A servo's shaft drives a strain wave gear through this hub. Heights are in mm from the motor face; the key lies on +x.
- Shaft: 14 x 30, 5 mm key. It is locked without play through one radial opening at height 6.5; the hub can be turned.
- Ball bearing: bore 25, from 19 to 26, thrust 60 N both ways.
- A lip seal for a 30 shaft, from 9.5 to 14.5, is already in place when the hub enters from the motor side.
- Coupling disc: seat at 33, slot 12 wide and 2.1 deep along x, bore 10.4.
- Above it a floating cam and a 10 x 16 x 1 washer, top at 46.89, must be kept on. A cover stands at 50.
- 0.9 N m peak, 3,500 rpm.
- Grease above the seal must not reach the motor.

Runout would reach both seal and motor, so seal track, bearing seat and bore are ground in one holding. The hub is turned from 42CrMo4 at 30 to 36 HRC, and the seal's track is hardened.

The bore is blind and ends at 31: 1 mm beyond the shaft, with no path for grease. The keyway is slotted into a 20 mm relief groove. Two M4 set screws at height 6.5, at 90° and 210°, press on the shaft and miss the key.

Diameters fall toward the gear, because the hub enters from the motor side. A cone from 27 to 30 opens the seal's lip. The bearing is pressed on between the 27 shoulder and a circlip, which carry thrust both ways.

At 33 a tongue 11.98 wide and 2 high lies along x, 0.1 short of the slot's floor. A 10 mm stub goes on through disc and cam, with a circlip groove above the washer, and ends 0.9 under the cover.

The part in FreeCAD (millimetres):

```python
"""Input hub. z = 0 is the motor face. The keyway and the tongue lie along x."""

import math
import FreeCAD as App
import Part
from FreeCAD import Vector

EDGE = 0.5
LEAD = 0.3
SLIP = 0.01  # the stub is drawn this much under the washer's 10 mm bore
PRESS = 0.01
END_PLAY = 0.05  # between a circlip and what it keeps
BOSS_H = 15
FLANGE_H = 10.5
RECESS_DEPTH = 4  # of the housing's recess, on whose floor the flexspline stands
PILOT_DEPTH = 9.5
LOCK_Z = 6.5  # height of the hub's set screws, and of the plugged hole through which a key reaches them
FLEX_H = 25
WAVE_INNER_W = 6.68
WAVE_SUNK = 4  # the balls of the cam's flexible bearing run this far inside the flexspline's open end
MAIN_BORE = 25
MAIN_W = 7
MAIN_SUNK = 4.5  # from the input seal to the bearing
HUB_D, HUB_Z = 30, 3.5
BORE_D, BORE_DEPTH, KEY_W, KEY_DEPTH = 14, 27.5, 5, 2.3
SET_THREAD = 4
SET_ANGLES = (90, 210)
SHOULDER_D, SEAL_CONE = 27, 3  # the bearing's shoulder, and the length of the seal's lead-in to DIN 3760
JOURNAL_D, HEAD_D = MAIN_BORE + PRESS, 24.8  # the bearing's seat, and what it passes on its way there
RELIEF_D, RELIEF_W = 24.4, 1.3  # run-out for the grinding wheel
RUNOUT_D, RUNOUT_W = 20, 2.5  # groove in which the keyway ends
BORE_DRILL, BORE_POINT = 13, 2.4
STUB_D, STUB_END = 10, 1.2  # passes through insert and cam, and carries their washer and circlip
TONGUE_W, TONGUE_H, TONGUE_PLAY = 12, 2, 0.02  # the play of both slots makes 13 arc seconds at the output
HUB_WEB = 2
WASHER_T = 1
COLLAR_D = 33  # the cam's collar; here it only takes the cuts beside the tongue past the hub's outside
HUB_CLIP_GROOVE, HUB_CLIP_SLOT, HUB_CLIP_T = 23.9, 1.3, 1.2
STUB_CLIP_GROOVE, STUB_CLIP_SLOT, STUB_CLIP_T = 9.6, 1.1, 1
IN_SEAL_W = 5
ADAPTER_H = BOSS_H + FLANGE_H
BRIM_Z = ADAPTER_H - RECESS_DEPTH
SEAL_TOP = PILOT_DEPTH + IN_SEAL_W
MAIN_Z = SEAL_TOP + MAIN_SUNK
MAIN_TOP = MAIN_Z + MAIN_W
HUB_CLIP_TOP = MAIN_TOP + END_PLAY + HUB_CLIP_T
BORE_END = HUB_Z + BORE_DEPTH
INSERT_Z = BORE_END + HUB_WEB
WAVE_Z = BRIM_Z + FLEX_H - WAVE_SUNK
CAM_Z = WAVE_Z - WAVE_INNER_W / 2
CLIP_Z = CAM_Z + WAVE_INNER_W
WASHER_Z = CLIP_Z + END_PLAY
STUB_CLIP_TOP = WASHER_Z + WASHER_T + STUB_CLIP_T
HUB_TOP = STUB_CLIP_TOP + STUB_END


def half_section(*corners):
    """The half section of a round piece from (diameter, z) corners; a third number chamfers that corner."""
    points = [Vector(c[0] / 2, 0, c[1]) for c in corners]
    outline = []
    for i, c in enumerate(corners):
        if len(c) > 2:
            for neighbour in (points[i - 1], points[(i + 1) % len(points)]):
                outline.append(points[i] + (neighbour - points[i]).normalize() * c[2])
        else:
            outline.append(points[i])
    return Part.Face(Part.makePolygon(outline + outline[:1]))


def beside_tongue(foot):
    """What is cut away on both sides of an Oldham tongue, with its lead-in."""
    half, top = (TONGUE_W - TONGUE_PLAY) / 2, foot + TONGUE_H
    corners = [(half, foot), (COLLAR_D, foot), (COLLAR_D, top), (half - LEAD, top), (half, top - LEAD), (half, foot)]
    section = Part.Face(Part.makePolygon([Vector(-HEAD_D, y, z) for y, z in corners]))
    side = section.extrude(Vector(2 * HEAD_D, 0, 0))
    return [side, side.mirror(Vector(0, 0, 0), Vector(0, 1, 0))]


tongue_top, runout_z = INSERT_Z + TONGUE_H, BORE_END - RUNOUT_W
hub_groove, stub_groove = HUB_CLIP_TOP - HUB_CLIP_SLOT, STUB_CLIP_TOP - STUB_CLIP_SLOT
hub = half_section(
    (BORE_D, HUB_Z, EDGE), (HUB_D, HUB_Z, EDGE), (HUB_D, SEAL_TOP), (SHOULDER_D, SEAL_TOP + SEAL_CONE), (SHOULDER_D, MAIN_Z),
    (RELIEF_D, MAIN_Z), (RELIEF_D, MAIN_Z + RELIEF_W), (JOURNAL_D, MAIN_Z + RELIEF_W), (JOURNAL_D, hub_groove, LEAD),
    (HUB_CLIP_GROOVE, hub_groove), (HUB_CLIP_GROOVE, HUB_CLIP_TOP), (HEAD_D, HUB_CLIP_TOP), (HEAD_D, tongue_top, LEAD),
    (STUB_D - SLIP, tongue_top), (STUB_D - SLIP, stub_groove), (STUB_CLIP_GROOVE, stub_groove), (STUB_CLIP_GROOVE, STUB_CLIP_TOP),
    (STUB_D - SLIP, STUB_CLIP_TOP), (STUB_D - SLIP, HUB_TOP, EDGE), (0, HUB_TOP),
    (0, BORE_END + BORE_POINT), (BORE_DRILL, BORE_END), (RUNOUT_D, BORE_END), (RUNOUT_D, runout_z), (BORE_D, runout_z),
).revolve(Vector(0, 0, 0), Vector(0, 0, 1), 360)
for side in beside_tongue(INSERT_Z):
    hub = hub.cut(side)
hub = hub.cut(Part.makeBox(BORE_D / 2 + KEY_DEPTH, KEY_W, BORE_DEPTH, Vector(0, -KEY_W / 2, HUB_Z)))
for angle in SET_ANGLES:
    outward = Vector(math.cos(math.radians(angle)), math.sin(math.radians(angle)), 0)
    hub = hub.cut(Part.makeCylinder(SET_THREAD / 2, HUB_D, Vector(0, 0, LOCK_Z), outward))

result = hub.removeSplitter()
Part.show(result)
```
